- Where it sits: at the top of a gripper's worm, between two side plates whose inner faces are 10.4 apart.
- What it does: guides the worm's upper end and takes its thrust.
- Datum: the worm's axis, and h = 0 where the thrust bearing (6 x 12) presses upward.
- Thrust: 125 N at each of two pads, through 100 mm links and 22.5 mm gear radius: 2 × 125 × 100/22.5 = 1,110 N.
- The worm's bush is 8 across and 6 long, pressed in from h 0.5.
- Each side plate has two M3 screws at x ±14 and two sockets for 3 mm pins at x ±8.5, all at h 4.5.
- Walls on the side plates stand at x ±18.1. Their top, at h 9, carries a rubber pad that this part should support.
- 8,000 needed each year.

Nothing stands above this block to stop it, so the pins must carry the thrust. Two 3 mm pins go right through, tight here, and enter both side plates. That makes four shear planes: 1,110/(4 × 7.07) = 39 MPa. The M3 screws, from both sides into two through threads, only clamp.

The block is 36 x 10.4 x 9 mm. It fills the gap between the plates, and its top lies flush under the pad.

The bush bore leaves 1.2 mm on each side, so the middle is the weak section. Taken as a point load between pins 17 mm apart, the thrust bends it to 1,110 × 17/4/32.4 = 146 MPa, about half of 6061-T6's yield. The bearing spreads the load, so the real figure is lower.

It is milled from flat bar.

The model, in OpenSCAD:

```openscad
// Palm. The worm's axis is z, and h = 0 lies at z = 112.

$fn = 96;
eps = 1;

DOWEL_FIT = 0.02;
BLADE_T = 10;
SIDE_PLAY = 0.2;
TOP_JOURNAL = 3;
BUSH_WALL = 1;
PALM_Z = 112;
PALM_HALF = 18;
PALM_SCREW = [14, 116.5];
PALM_PIN = 8.5;

SLOT_Y = BLADE_T / 2 + SIDE_PLAY;

PALM_TOP = 121;

module pin_hole(point, d) {
    translate([point[0], 0, point[1]])
        rotate([90, 0, 0])
            cylinder(d = d, h = 60, center = true);
}

module palm_outline() {
    offset(r = 0.5)
        offset(delta = -0.5)
            translate([-PALM_HALF, PALM_Z])
                square([2 * PALM_HALF, PALM_TOP - PALM_Z]);
}

difference() {
    rotate([90, 0, 0])
        linear_extrude(2 * SLOT_Y, center = true)
            palm_outline();

    for (side = [-1, 1]) {
        pin_hole([side * PALM_SCREW[0], PALM_SCREW[1]], 3);
        pin_hole([side * PALM_PIN, PALM_SCREW[1]], 3 - DOWEL_FIT);
    }

    translate([0, 0, PALM_Z - eps])
        cylinder(r = TOP_JOURNAL + BUSH_WALL, h = PALM_TOP - PALM_Z + 2 * eps);
}
```
